Profile rails on our machine must be pressed sideways against a shoulder, all along their length, and stay there. Design the small clamp that does it. There are 66 in a machine, so about 9,900 a year, each set by a fitter with one key.

Datum: the rail's side face and the level it sits on. Beside the rail is a groove 8 mm deep, whose near wall lies 0.5 mm back under the rail. Its far wall crosses seat level 18 mm from the rail and leans 30 degrees from upright, open towards the top. An M5 thread in the floor stands 8 mm from the rail, repeated every 60 mm. The rail's side is flat from 0.6 to 5.5 mm above its seat. Carriages pass overhead, 4.6 mm above seat level. Oil and fine chips get everywhere.

A screw that pulls straight down has to give a sideways push, and the groove's leaning wall does that if the clamp is a wedge. Friction apart, the push is 1 / tan 30° = 1.7 times the screw's pull.

At this number the piece must come from bar with few cuts: drawn C45 flat, 18 mm wide and 10 mm thick, sawn into 20 mm lengths. One flank is milled to 30 degrees, then the screw hole is counterbored. Zinc plating keeps off rust.

The underside is 6.5 mm below seat level, so 1.5 mm stays free for the wedge to draw down. The top is 3.5 mm above it, which bears on the flat of the rail and passes 1.1 mm under the carriages. The M5 head is sunk 5.5 mm and lies below the top. The 5.5 mm hole lets the wedge shift towards the rail as it tightens.

The part in CadQuery (millimetres):

```python
"""Rail wedge: the origin is on the screw's axis at seat level, z is up, and the rail's side face stands at y = -8."""

from math import radians, tan
import cadquery as cq

CLEARANCE = {3: 3.4, 4: 4.5, 5: 5.5, 6: 6.6, 8: 9, 12: 13.5}
WEDGE_L, WEDGE_W, WEDGE_TOP, WEDGE_HOLE = 20, 18, 3.5, 8
WEDGE_UNDER = 6.5
WEDGE_SEAT = -2
WEDGE_ANGLE = 30

back, heel = WEDGE_W - WEDGE_HOLE, WEDGE_UNDER * tan(radians(WEDGE_ANGLE))
wedge = (
    cq.Workplane("YZ")
    .polyline([(-WEDGE_HOLE, -WEDGE_UNDER), (back - heel, -WEDGE_UNDER), (back, 0), (back, WEDGE_TOP), (-WEDGE_HOLE, WEDGE_TOP)])
    .close()
    .extrude(WEDGE_L / 2, both=True)
    .faces(">Z")
    .workplane(origin=(0, 0, WEDGE_TOP))
    .cboreHole(CLEARANCE[5], 9.5, WEDGE_TOP - WEDGE_SEAT)
)

result = wedge
```
